The spray tank of a crop drone is filled by hand from cans, many times a day, with wet gloves. It needs a lid.

Heights are from the neck's rim, a flat ring from 98 to 110 mm in diameter. The neck is plain, 110 mm across, for the first 10 mm down; then comes an M115 x 4 thread, down to 24.5 mm. The tank's top is at 26 mm below the rim and is 124 mm wide there. A 2 mm closed-cell rubber gasket, squeezed to about 1.4 mm, seals on the rim, and must not drop out when the lid is off. Air must get in as the tank empties, through a bought valve that snaps into a 4 mm hole in a 3 mm wall; it stands 1.5 mm proud.

Pesticide, fertiliser, sun and knocks. 400 a year.

Polypropylene resists the chemicals and is tough enough to be dropped. Plain grades turn brittle in the sun, so it must be a UV-stabilised one. I mould the lid and then cut its thread on a lathe: at 400 a year that avoids a mould with an unscrewing core.

The skirt is 124 mm across, no wider than the tank beneath it, and has 36 small ribs for a wet glove. It is 27 mm high overall. With the gasket squeezed, its lower edge stays 3.4 mm above the tank, so it tightens on the gasket and not on the tank. The threads then overlap by about 12 mm, three turns.

The gasket lies in a seat 112.4 mm wide behind a bead of 110.7 mm. It snaps in and stays there, and the soft plastic can be stripped off the mould over so low a bead.

The middle is dished by 7.8 mm from the top. This stiffens the lid and puts the valve, in its 4 mm hole, below the top edge, where a knock will not reach it. The dish fits inside the 98 mm neck.

The model, in build123d:

```python
"""Filler cap."""

import math
from build123d import *

FILLER_D = 115
FILLER_PITCH = 4
CAP_D, CAP_HEIGHT, CAP_DISH_D, CAP_WALL, GASKET_T = 124, 27, 90, 3, 2
ADD = Mode.ADD
CUT = Mode.SUBTRACT
Z = Vector(0, 0, 1)


def sin(a):
    return math.sin(math.radians(a))


def cos(a):
    return math.cos(math.radians(a))


def tan(a):
    return math.tan(math.radians(a))


def polar(angle, along, across=0):
    return along * cos(angle) - across * sin(angle), along * sin(angle) + across * cos(angle)


def outline(points, plane=Plane.XY, radius=0):
    with BuildSketch(plane) as sketch:
        turn = sum(a[0] * b[1] - a[1] * b[0] for a, b in zip(points, [*points[1:], points[0]]))
        Polygon(*(points if turn > 0 else points[::-1]), align=None)
        if radius:
            fillet(sketch.vertices(), radius)
    return sketch.sketch


def turned(points, plane=Plane.XY, mode=ADD):
    """A profile of (diameter, height) revolved about the plane's normal."""
    section = Plane(plane.origin, plane.x_dir, -plane.y_dir)
    return revolve(outline([(d / 2, z) for d, z in points], section), Axis(plane.origin, plane.z_dir), mode=mode)


def peg(d, at, along, length, mode=ADD, draft=0):
    return turned([(0, 0), (d, 0), (d - 2 * length * tan(draft), length), (0, length)], Plane(at, z_dir=along), mode)


CAP_RIM, CAP_DISH_Z, CAP_THREAD, CAP_RIBS = CAP_WALL - CAP_HEIGHT, -4.8, 13.2, 36
GASKET_SEAT_D = FILLER_D - FILLER_PITCH + 1.4  # the gasket snaps in behind a bead


def filler_cap_moulding():
    """About the face that presses the gasket. The vent is in the middle of the dish."""
    skirt, core, seat, floor = CAP_D - 2, FILLER_D - FILLER_PITCH, GASKET_SEAT_D, CAP_DISH_Z - CAP_WALL
    with BuildPart() as cap:
        turned([(4, CAP_DISH_Z), (CAP_DISH_D - 4, CAP_DISH_Z), (CAP_DISH_D - 3, CAP_WALL - 1), (CAP_DISH_D, CAP_WALL), (skirt - 15, CAP_WALL), (skirt - 14, CAP_WALL - 0.8), (skirt - 7, CAP_WALL - 0.8),
                (skirt - 1.4, -1.5), (skirt - 0.6, CAP_RIM + 4), (CAP_D - 0.06, CAP_RIM + 2.5), (CAP_D, CAP_RIM), (FILLER_D + 2, CAP_RIM), (core + 0.2, CAP_RIM + 3), (core - 0.3, -GASKET_T - 1),
                (seat, -GASKET_T), (seat, 0), (CAP_DISH_D + 4, 0), (CAP_DISH_D, floor), (4, floor)])
        for k in range(CAP_RIBS):
            peg(4, (*polar(360 * (k + 0.5) / CAP_RIBS, CAP_D / 2 - 2.2), CAP_RIM + 2), Z, -CAP_RIM - 4, draft=1.2)
    return cap.part


moulding = filler_cap_moulding()
d = FILLER_D
start = CAP_RIM
length = CAP_THREAD

with BuildPart() as piece:
    add(moulding)
    peg(d, Z * start, Z, length, CUT)

result = piece.part
```
